This is the turning top of an outrunner motor on a spraying drone. It joins the magnet ring to shaft and propeller, and should cool the windings. Depths count from its top face.

- Shaft: 12.04 mm press seat, from 0 to 5 mm, with a head above. A spacer 15.5 mm across bears at 5 mm.
- Propeller hub: 28 x 84 mm, flat on the top face, with four M3 screws on an 18 mm square. Two nuts hang under it, 29 mm either side of the axis, 10 mm across and down to 8.8 mm.
- Magnet ring: 94 mm outside, 89 mm inside, top edge at 12 mm; its magnets begin at 16.2 mm.
- Fixed parts inside: a 32 mm tower up to 6 mm, coils up to 14.2 mm.
- Loads: 5 N m peak from the ring, 150 N of thrust, 4,300 rpm.
- Frost to summer heat, dust and spray; 2,000 a year.

The air gap depends on ring and shaft running true, so the ring's spigot and the shaft's bore are cut in one chucking, in 6061 aluminium.

The spigot is 89.06 mm, pressed 0.06 mm tight into the ring with retaining compound. It is 4 mm deep and stops 0.2 mm short of the magnets. Eighteen slots, 8 mm wide, cut through spigot and rim; above the ring they leave windows 3.5 mm high that throw air outward like a fan. The fingers between them keep about 490 mm² of contact. Peak torque is 112 N at that radius, so the joint sees only 0.23 MPa.

The middle is 5 mm thick, for shaft seat and M3 threads, and clears the tower by 1 mm. From there the crown falls to the rim. Two 12 mm wells go right through it, since the nuts and bolt ends need more depth than the crown has.

The part in build123d (millimetres):

```python
"""Motor bell. Z runs up the motor's axis; the top face lies at z = 87, so a depth below it is 87 - z."""

from collections import namedtuple
from build123d import *

PITCH = {2.5: 0.45, 3: 0.5, 4: 0.7, 5: 0.8, 6: 1, 12: 1.75}  # ISO metric coarse
DOWN = (0, 0, -1)
QUADRANTS = ((1, -1), (-1, -1), (-1, 1), (1, 1))
Hole = namedtuple("Hole", "at along d depth kind sink", defaults=("plain", 0))


def four(x, y):
    return [(sx * x, sy * y) for sx, sy in QUADRANTS]


def half_section(rows, axis="Z"):
    """The face that a turned piece is revolved from: rows of (diameter, place along the axis)."""
    return Face(Wire.make_polygon([(d / 2, 0, z) if axis == "Z" else (z, d / 2, 0) for d, z in rows]))


def pin(at, along, d, length, d_end=None):
    """A cylinder, or a cone for draft."""
    plane = Plane(at, z_dir=along)
    return Solid.make_cone(d / 2, d_end / 2, length, plane) if d_end is not None else Solid.make_cylinder(d / 2, length, plane)


def pilot_depth(hole):
    return hole.depth + 3 * PITCH[hole.d]


def drilled(holes):
    """What a list of holes takes away."""
    cutters = []
    for hole in holes:
        cutters.append(pin(hole.at, hole.along, hole.d, hole.depth))
        if hole.kind == "tap":
            cutters.append(pin(hole.at, hole.along, hole.d - PITCH[hole.d], pilot_depth(hole)))
        if hole.sink:
            cutters.append(pin(hole.at, hole.along, hole.sink, hole.sink / 2, 0))
    return cutters


def level(z):
    return Plane.XY.offset(z)


MOTOR_D = 94
RING_Z = (51, 75)
YOKE_D = 89
SHAFT_D = 12
BELL_RIM, BELL_TOP, BELL_CEILING, FAN_TOP, FAN_SLOTS, FAN_W = 80.5, 87, 82, 78.5, 18, 8
BELL_FOOT = RING_Z[1] - 4
SPIGOT_D = YOKE_D + 0.06  # pressed into the magnet ring, with retaining compound: it grips with over 30 N m in frost, and harder when warm
BELL_SPIGOT = [(YOKE_D - 0.7, BELL_FOOT), (SPIGOT_D, BELL_FOOT + 0.4), (SPIGOT_D, RING_Z[1]), (MOTOR_D, RING_Z[1]), (MOTOR_D, BELL_RIM)]
BELL_CROWN = [(42, BELL_TOP), (46, BELL_TOP - 2), (MOTOR_D, BELL_RIM)]
BELL_INSIDE = [(85, BELL_FOOT), (85, FAN_TOP), (70, FAN_TOP), (40, BELL_CEILING), (SHAFT_D, BELL_CEILING)]
HUB_SCREWS, PIVOT_X = four(9, 9), 29
NUT_WELLS = [Hole((0, y, BELL_TOP), DOWN, 12, BELL_TOP - FAN_TOP) for y in (-PIVOT_X, PIVOT_X)]  # for the blade bolts' nuts, under the hub
BELL_HOLES = [Hole((x, y, BELL_TOP), DOWN, 3, BELL_TOP - BELL_CEILING, "tap through") for x, y in HUB_SCREWS]

with BuildPart() as bell:
    revolve(half_section([*BELL_SPIGOT, *reversed(BELL_CROWN[:-1]), (SHAFT_D, BELL_TOP), *reversed(BELL_INSIDE)]), Axis.Z)
    with BuildSketch(level(BELL_FOOT)):
        with PolarLocations(MOTOR_D / 2 - 2, FAN_SLOTS):
            Rectangle(10, FAN_W)
    extrude(amount=FAN_TOP - BELL_FOOT, mode=Mode.SUBTRACT)
    add(drilled(BELL_HOLES + NUT_WELLS), mode=Mode.SUBTRACT)

result = bell.part
```
